Fingers in a fork slot must not reach the belt pulley on the end of our reach screw. Design the guard that closes the pulley's space from below and behind.

Measure from the outer face of the steel wall beside it (x), the screw's axis (z) and the pulley's front face (y, rearward). The axis lies at x = 22. The pulley is 38.6 mm over its flanges and ends at y = 21, the screw at y = 22. The belt leaves through the wall. A bearing block ends at y = -13.5. A cover's apron closes the outer side at x = 44, down to z = -25. The deck's underside is at z = 42, a cross beam at y = 55, and a moving chain passes at z = -36.

Screw and pulley are lowered in from above. The only load is a push by hand. Dry hall; 600 a year.

Two sides are open, below and behind, so the guard is an L: one 3 mm DC01 strip, laser-cut, bent once and welded to the wall. The wall and the apron close the other sides, and the open top lets the screw drop in.

It is 42 mm wide, which leaves 2 mm to the apron. The floor starts 2.5 mm behind the bearing block and runs 53 mm back. Its underside is level with the apron's lower edge, so no step is left to reach round. That puts its top 2.7 mm under the pulley's flanges and its underside 11 mm above the chain.

The rear leg is 59 mm high and stops 8 mm below the deck. It stands 17 mm behind the screw's end.

CAD program (build123d, mm):

```python
"""Belt guard."""

from functools import cache
from build123d import *

HEIGHT = 170
SKIN = 3
UNDER_DECK, APRON_Z = HEIGHT - SKIN, 100
MOTOR_PLATE_Y = 372
PULLEY_Y = 383
GUARD_W = 42
Z = Vector(0, 0, 1)


def outline(*corners):
    """A polygon; a third number rounds that corner."""
    points = [c[:2] for c in corners]
    turn = sum(a[0] * b[1] - b[0] * a[1] for a, b in zip(points, points[1:] + points[:1]))
    with BuildSketch() as sketch:
        Polygon(*(points if turn > 0 else points[::-1]), align=None)
        for u, v, radius in (c for c in corners if len(c) == 3):
            fillet(sketch.vertices().sort_by_distance((u, v, 0))[0], radius)
    return sketch.sketch


def bent(corners, t, radius):
    """The section of a bent sheet from its outer corners, counter-clockwise. A third number is that bend's own inner radius."""
    points, radii = [c[:2] for c in corners], [c[2] if len(c) == 3 else radius for c in corners[1:-1]]
    ways = [(Vector(b) - Vector(a)).normalized() for a, b in zip(points, points[1:])]
    left = [Z.cross(w) for w in ways]
    shifts = [left[0], *((a + b) / (1 + a.dot(b)) for a, b in zip(left, left[1:])), left[-1]]
    inner = [tuple(Vector(p) + s * t)[:2] for p, s in zip(points, shifts)][::-1]
    return outline(points[0], *((*p, r + t) for p, r in zip(points[1:], radii)), points[-1],
                   inner[0], *((*p, r) for p, r in zip(inner[1:], radii[::-1])), inner[-1])


@cache
def make_belt_guard():
    """Keeps fingers in the fork's slot away from the screw's pulley.

    x = 0 is the middle of its width, 21 from the wall's face; the pulley's front face lies at y = 383, the screw's axis at z = 125.
    """
    with BuildPart() as p:
        with BuildSketch(Plane.YZ):
            add(bent([(MOTOR_PLATE_Y, APRON_Z), (PULLEY_Y + 42, APRON_Z), (PULLEY_Y + 42, UNDER_DECK - 8)], SKIN, SKIN))
        extrude(amount=GUARD_W / 2, both=True)
    return p.part


result = make_belt_guard()
```
